An upright electronics box in a scrubbing robot is open at the bottom. This part closes the rear of that opening, while cables come up through a foam strip ahead of it. Measured from the inside of the box's back wall, the foam starts 41 mm forward and must rest on this part by at least 10 mm, with its underside 337 mm above the ground. The box is 2 mm aluminium, 396 mm wide inside. Each side wall has two holes for M4 screws, 15 and 42 mm from the back wall and 14 mm below the foam's underside. Other cables pass freely underneath. Splashes may come from below. One is needed per machine, or 300 a year.

All it carries is the edge of a foam strip, so a light folded tray will do. I use 2 mm 5052 aluminium, like the box, which bends without cracking and doesn't set up corrosion against it.

The tray is 395.5 mm wide and all but fills the box from side to side. It is 50 mm deep, from 2 to 52 mm off the back wall, so the foam lies on its last 11 mm. At each end a 22 mm flange turns down and takes two 4.5 mm holes for the M4 screws. Turned down, the flanges leave the top smooth for gluing the foam, and they keep screws and nuts out of the dry side. Nothing crosses the space below between them, so cables run through there. It takes one laser cut and two folds. At the box's full 396 mm it would have no clearance, and a fold a few tenths out would jam it. So the width over the flanges is 395.5 mm, +0/−0.5; the screws then draw the side walls in. The 2 mm gap at the back wall stays open to splashes unless it is sealed on assembly. So it must be: once the tray is screwed in, and before the electronics are, run a bead of neutral-cure silicone along all 396 mm of it. Carry the bead on along both ends of the tray, where the rounded folds leave a groove that runs under the foam, and wipe it level with the top.

The part in CadQuery (millimetres):

```python
"""Box floor. z is the height above the ground; y runs forward, and the inside of the box's back wall is at y = 517."""

import cadquery as cq

BOX_Y = 515
BOX_W = 400
BOX_T = 2
FLOOR_Z = 337
FLOOR_Y = BOX_Y + 29
FLOOR_DEEP = 50
FLOOR_GAP = 0.25  # at each side wall; the width over the flanges is 395.5 +0/-0.5
LACING_EAR = 14


def block(half, low, top, deep, r):
    """A block across the box, centred on the floor's y, with its two upper long edges rounded."""
    return (
        cq.Workplane("XY", origin=(0, FLOOR_Y, low))
        .box(2 * half, deep, top - low, centered=(True, True, False))
        .edges("|Y and >Z")
        .fillet(r)
    )


FLOOR_SCREWS = [(FLOOR_Y + y, FLOOR_Z - LACING_EAR) for y in (-12, 15)]

half, low = BOX_W / 2 - BOX_T - FLOOR_GAP, FLOOR_Z - LACING_EAR - 8
floor = block(half, low, FLOOR_Z, FLOOR_DEEP, 2 * BOX_T).cut(
    block(half - BOX_T, low - BOX_T, FLOOR_Z - BOX_T, FLOOR_DEEP + 2, BOX_T)
)

# from the box's outside, right through the flange
screw_holes = cq.Workplane("YZ").pushPoints(FLOOR_SCREWS).circle(4.5 / 2).extrude(BOX_W / 2, both=True)

result = floor.cut(screw_holes)
```
